We need the driving gear between a switch's handle spindle and its crank, 10,000 a year. In mm from where the axes cross at right angles: x right, y back, z up.

- Spindle: 6 mm square along y, entering from the front and ending at y -9.5. It must turn 30° clockwise from OFF before it takes the gear along, so that springs can run ahead of the hand.
- Housing: 12.25 mm bore, y -20 to -17.
- Crank, on the x axis to the left: six mitre teeth, module 2, 14 to a full circle, 20° pressure angle, x -17 to -10.8, within radius 15.3. It turns 90° at 1:1; at OFF the middle gap of its teeth points forward and down at 45°.
- Crank hub: reaches forward to y -6.65. A 9 mm crank boss, x -17 to -1.2, stands at y -10.5, z 12 at OFF, and another at z -12 at ON.

The gear passes 10 N m; greased, dry cabinet.

At 10 N m the teeth carry about 10 / 13 mm = 0.77 kN, so the gear is steel. Metal injection moulding in 42CrMo4 gives bevel teeth, journal and an odd-shaped socket without cutting; zinc plating follows.

Only five teeth are there. A quarter turn is 3.5 pitches of 25.7°, and five teeth span four. A full wheel would run into the crank's bosses, which stand beside the gear at OFF and at ON.

The socket is the outline of a 6.05 mm square swept through 30°. The spindle turns freely in it, then bears on flat faces; it enters by 11.5 mm. The socket is blind, with 2.5 mm of metal at its end, and the gear stops just short of the crank's hub.

A 12 mm journal runs in the housing. The back of the teeth lies 0.2 mm behind the bearing wall, which takes the thrust that pushes a bevel gear away from its mate.

CAD program (FreeCAD, mm):

```python
"""Bevel pinion."""

import FreeCAD as App
import Part
from FreeCAD import Vector
from math import acos, cos, pi, radians, sin, sqrt, tan

Y = Vector(0, 1, 0)
Z = Vector(0, 0, 1)
DRAFT = 0.6
SQUARE = 6
HANDLE_PLAY = 30
MODULE, TEETH, TOE, HEEL, GEAR_R = 2, 14, 10.8, 17, 15.3
PINION_D, SPINDLE = 12, (-61.3, -9.5)


def polar(r, angle):
    return r * cos(radians(angle)), r * sin(radians(angle))


def plug(d, y, way, draft=DRAFT):
    """A disc at y, pulled along the y axis, its wall drawn in by the draft."""
    length = abs(way)
    return Part.makeCone(d / 2, d / 2 - length * tan(radians(draft)), length, Vector(0, y, 0), Vector(0, way / length, 0))


def prism(points, way):
    """Extrudes a polygon by a vector."""
    return Part.Face(Part.makePolygon(points + points[:1])).extrude(way)


def bevel_sector(count, heel):
    """Involute mitre teeth about z, their apex at the origin, centred on +x."""
    pitch_r, step = MODULE * TEETH / 2, 360 / TEETH
    r0 = pitch_r * sqrt(2)
    base = r0 * cos(radians(20))

    def flank(r):
        involute = [tan(a) - a for a in (radians(20), acos(base / r))]
        angle = (pi * MODULE / 2 - 0.2) / (2 * r0) + involute[0] - involute[1]
        return r * cos(angle) - r0, r * sin(angle)

    arc = [flank(r) for r in (base + 0.05, r0 + 0.2, r0 + 0.9 * MODULE)]
    root = (-1.6 * MODULE, arc[0][1] + 0.05)
    sections = []
    for size in (0.6, 1.4):
        one, other = (
            [Vector(pitch_r + u / sqrt(2), s * v, pitch_r - u / sqrt(2)) * size for u, v in (root, *arc)]
            for s in (1, -1)
        )
        sections.append(Part.Wire([
            Part.Arc(one[1], one[2], one[3]).toShape(),
            Part.LineSegment(one[3], other[3]).toShape(),
            Part.Arc(other[3], other[2], other[1]).toShape(),
            Part.LineSegment(other[1], other[0]).toShape(),
            Part.LineSegment(other[0], one[0]).toShape(),
            Part.LineSegment(one[0], one[1]).toShape(),
        ]))
    tooth = Part.makeLoft(sections, True, True)

    slope = (r0 - 1.25 * MODULE) / (r0 + 1.25 * MODULE)
    spread = step * (count - 1) / 2
    sector = Part.makeCone(slope * 9, slope * 18, 9, Vector(0, 0, 9)).rotated(Vector(), Z, 180)
    sector = sector.multiFuse([tooth.rotated(Vector(), Z, i * step - spread) for i in range(count)])

    # the rim and both ends of the sector are drawn in by 2 degrees towards the toe
    drawn = (heel - TOE) * tan(radians(2))
    corners = [(0, 0), polar(40, -spread - 11), (40, 0), polar(40, spread + 11)]
    ends = prism([Vector(x, y, heel) for x, y in corners], Vector(drawn / sin(radians(spread + 11)), 0, TOE - heel))
    rim = Part.makeCone(GEAR_R - drawn, GEAR_R, heel - TOE, Vector(0, 0, TOE)).rotated(Vector(), Z, 180)
    return sector.common(ends).common(rim)


heel = HEEL - 0.2
place = App.Placement(Vector(), App.Rotation(Vector(-1, 0, -1), Vector(1, 0, -1), -Y, "ZXY"))
pinion = bevel_sector(5, heel).transformed(place.toMatrix())
pinion = pinion.fuse(plug(PINION_D + 1, -heel, heel - 6.8, 4))
pinion = pinion.fuse(plug(PINION_D + 0.1, -heel, -4.2, 1)).removeSplitter()

# the spindle has play in this socket, so that the springs run ahead of the hand
top, depth = SPINDLE[1] + 0.2, 12
half = (SQUARE + 0.05) / 2
mouth = half + depth * tan(radians(DRAFT))
square = Part.makeWedge(-mouth, top - depth, -mouth, -half, -half, mouth, top, mouth, half, half)
parts = [square.rotated(Vector(), Y, HANDLE_PLAY)]
for corner in range(45, 360, 90):
    points = [(0, 0), polar(SQUARE, corner), polar(SQUARE, corner - HANDLE_PLAY)]
    parts.append(prism([Vector(x, top, z) for x, z in points], Y * -depth))
socket = square.multiFuse(parts).removeSplitter()
socket = socket.common(plug(SQUARE * sqrt(2) + 0.06, top, -depth, -DRAFT))

result = pinion.cut(socket).removeSplitter()
Part.show(result)
```
